This part closes a small water tank inside a mopping robot for good, and holds the tank down. Positions are x, y from the robot's centre, heights from the floor, in mm.

- Tank: ABS, walls 1.8, rim at height 63. Outside corners (108, 50), (163, 50), (156, 70), (143, 94), (124, 118), (108, 118), rounded to 6.
- One screw pillar beside it at (103.5, 92), top at 63, for a 2.9 screw.
- Two hose elbows with 4 mm stems are glued in at (116, 72) and (116, 101).
- Air must get in and out at (140, 60), under a stick-on membrane 8 across.
- A level sensor, 14 × 10, senses the water through the part from above, at (134, 76).
- Ceiling at 72.8, also for the elbows.
- It holds 82 ml, sloshing, and mustn't leak onto electronics close by.

Make 300,000 a year.

A tank that must never leak and never needs opening is best welded shut. That asks for the tank's own material, so the lid is moulded in ABS.

It is a flat plate 2 mm thick in the tank's outline, so the weld runs on one level all round. Flat plate on flat rim would melt in patches in an ultrasonic weld, and could leak. So a pointed ridge runs under the plate, 0.5 mm high and 0.6 mm wide at its root, all round over the middle of the tank's 1.8 mm wall. The melt starts at its point and spreads over the rim. A rib 1.3 mm wide and 2 mm deep fits 0.1 mm inside the tank's wall. It centres the lid for welding and stiffens the edge.

The water weighs under 1 N, so one screw will do. An ear reaches out over the pillar, level with the plate, with a 3.2 mm hole.

Two 4.1 mm holes give the elbows' stems 0.1 mm for glue. The vent is a 1.2 mm hole, well inside the membrane's 8 mm. Where the sensor goes, the plate is left flat and whole: it reads through 2 mm of plastic, and needs no opening that could leak.

The part in build123d (millimetres):

```python
"""Tank lid."""

from build123d import *

WALL = 1.8
DRAFT = 1
GLUE_GAP = 0.1
SCREW, SMALL_SCREW = 2.9, 2.2  # thread-forming
CLEAR = {SCREW: 3.2, SMALL_SCREW: 2.5}
TANK, TANK_TOP = [(108, 50), (163, 50), (156, 70), (143, 94), (124, 118), (108, 118)], 63
TANK_SCREW = (103.5, 92)
TANK_VENT = (140, 60)
TANK_PORTS = [(116, 72), (116, 101)]
CUT = Mode.SUBTRACT


def disc(d, *at):
    with BuildSketch() as sketch:
        with Locations(*(at or [(0, 0)])):
            Circle(d / 2)
    return sketch.sketch


def pad(w, h, r, *at):
    """A rectangle with round corners, or a slot if they are as round as can be."""
    with BuildSketch() as sketch:
        with Locations(*(at or [(0, 0)])):
            if 2 * r >= min(w, h):
                SlotOverall(max(w, h), min(w, h), rotation=0 if w > h else 90)
            elif r:
                RectangleRounded(w, h, r)
            else:
                Rectangle(w, h)
    return sketch.sketch


def outline(points, r=0):
    with BuildSketch() as sketch:
        add(Face(Wire.make_polygon(points)))
        if r:
            fillet(sketch.vertices(), r)
    return sketch.sketch


def grown(shape, by):
    return Sketch([Face(face.outer_wire().offset_2d(by)) for face in shape.faces()])


def prisms(shape, z0, z1, angle=0, r=0):
    """Solids that have the shape at z0, and narrow toward z1 by the angle; there their edges have the radius r."""
    solids = []
    for face in shape.faces():
        solid = Solid.extrude(face, (0, 0, z1 - z0))
        if angle:
            solid = solid.draft([f for f in solid.faces() if abs(f.normal_at().Z) < 0.1], Plane.XY, angle if z1 > z0 else -angle)
        if r:
            solid = solid.fillet(r, solid.edges().group_by(Axis.Z)[-1 if z1 > z0 else 0])
        solids.append(Pos(0, 0, z0) * solid)
    return solids


def rise(shape, z0, z1, angle=DRAFT, mode=Mode.ADD, on=Plane.XY, r=0):
    """A drafted extrusion from its root at z0."""
    add([on * solid for solid in prisms(shape, z0, z1, angle, r)], mode=mode)


def plate(shape, z0, z1, on=Plane.XY):
    rise(shape, z0, z1, 0, on=on)


def pierce(shape, z0, z1, on=Plane.XY):
    rise(shape, z0, z1, 0, CUT, on)


ear = TANK_SCREW
with BuildPart() as lid:
    plate(outline(TANK, 6) + pad(14, 8, 3.5, (ear[0] + 3, ear[1])), TANK_TOP, TANK_TOP + 2)
    plate(grown(outline(TANK, 6), -WALL - 0.1) - grown(outline(TANK, 6), -WALL - 1.4), TANK_TOP - 2, TANK_TOP)
    rise(grown(outline(TANK, 6), -WALL / 2 + 0.3) - grown(outline(TANK, 6), -WALL / 2 - 0.3), TANK_TOP, TANK_TOP - 0.5, 30)  # pointed ridge, which melts into the tank's rim
    pierce(disc(4 + GLUE_GAP, *TANK_PORTS) + disc(CLEAR[SCREW], ear) + disc(1.2, TANK_VENT), TANK_TOP, TANK_TOP + 2)  # two elbows, screw, vent

result = lid.part
```
